A sheet-metal cage holds two QSFP28 transceivers, one above the other, and this part separates them. Datum: cage mouth, midline, board top; mm.

- The cage is 18.65 wide inside. The lower port's roof is 9.05 up and the upper port's floor 15.45 up.
- Each side wall has a notch at the mouth, 0.25 deep and 3 tall, centred 12.25 up.
- Tabs on the walls fill the height from 9.3 to 15.2 at y 18.5, 30.5 and 42.5.
- The upper connector nose starts at y 44.1, and the connector's body at y 57.6.
- The lower module must stop at y 47, against its top edge.
- Light arrives behind the front at x ±7, 12.25 up, from pipes 2 square. It must show which port each lamp belongs to.
- Some air must enter between the ports.
- Needed: 64,000 a year.

One strip of 0.25 mm stainless steel, folded to a U with its closed end at the mouth, forms the lower port's roof, the front panel and the upper port's floor. A progressive die and multi-slide make it at this volume.

The two leaves differ in length. The upper one ends at y 44, 0.1 mm before the connector's nose. The lower one runs on to y 57.4, because it must carry the module stop: a tab 10 mm wide, lanced and turned down 1.4 mm at y 47. The cage's wall tabs stand between the leaves and keep them 5.9 mm apart.

Ears 3 mm tall on the front panel fill the notches in the cage walls and locate the part. The panel has eight air slots, 1.6 × 0.9 mm. Two triangular windows sit in front of the light pipes, the left one pointing up and the right one down, so each lamp names its port.

The model, in CadQuery:

```python
"""Cage divider."""

import cadquery as cq

PORT_W = 18.65
PORT_H = 8.8
PORT_RISE = 15.2
CAGE_T = 0.25
CAGE_W = PORT_W + 2 * CAGE_T
PORT_Z = [CAGE_T + PORT_H / 2 + rise for rise in (0, PORT_RISE)]
MID_Z = sum(PORT_Z) / 2
STOP_Y, STOP_W, STOP_H = 47, 10, 1.4
TOWER_Y = STOP_Y + 10.6
FLOOR_L = 44
TAB_W = 3
PIPE_X = 7
GRILLE, GRILLE_W, GRILLE_H = [((i - 1.5) * 2.7, z) for i in range(4) for z in (-1, 1)], 1.6, 0.9
ARROW = [(-1, -1), (1, -1), (0, 1)]
DIVIDER_LINE = [(TOWER_Y - 0.2, CAGE_T + PORT_H), (0, CAGE_T + PORT_H), (0, CAGE_T + PORT_RISE), (FLOOR_L, CAGE_T + PORT_RISE)]
INSIDE_LINE = [
    (FLOOR_L, PORT_RISE),
    (CAGE_T, PORT_RISE),
    (CAGE_T, 2 * CAGE_T + PORT_H),
    (TOWER_Y - 0.2, 2 * CAGE_T + PORT_H),
]

STOP_L = STOP_H + CAGE_T / 2


def module_stop(body, roof):
    """A tab, cut on three sides and turned down at its root, which lies in the sheet's middle plane."""
    middle = roof + CAGE_T / 2
    window = cq.Workplane("XY", origin=(0, STOP_Y + CAGE_T / 2, middle)).box(
        STOP_W, STOP_L, CAGE_T, centered=(True, False, True)
    )
    tab = cq.Workplane("XY", origin=(0, STOP_Y, middle - STOP_L)).box(
        STOP_W, CAGE_T, STOP_L, centered=(True, False, False)
    )
    return body.cut(window).union(tab)


# bent sheet, rounded inside and outside its two bends
divider = (
    cq.Workplane("YZ")
    .polyline(DIVIDER_LINE + INSIDE_LINE)
    .close()
    .extrude(PORT_W / 2, both=True)
)
divider = divider.edges("|X").edges(">>Y[1]").fillet(CAGE_T)
divider = divider.edges("|X").edges("<Y").fillet(2 * CAGE_T)

# side tabs
face = cq.Workplane("XZ", origin=(0, 0, MID_Z))
divider = divider.union(face.rect(CAGE_W, TAB_W).extrude(-CAGE_T))

# grille and light pipe arrows
openings = (
    cq.Workplane("XZ", origin=(0, 0, MID_Z))
    .pushPoints(GRILLE)
    .rect(GRILLE_W, GRILLE_H)
    .extrude(-CAGE_T)
)
arrows = (
    cq.Workplane("XZ", origin=(0, 0, MID_Z))
    .polyline([(x - PIPE_X, z) for x, z in ARROW])
    .close()
    .polyline([(PIPE_X - x, -z) for x, z in ARROW])
    .close()
    .extrude(-CAGE_T)
)
divider = divider.cut(openings).cut(arrows)

result = module_stop(divider, CAGE_T + PORT_H)
```
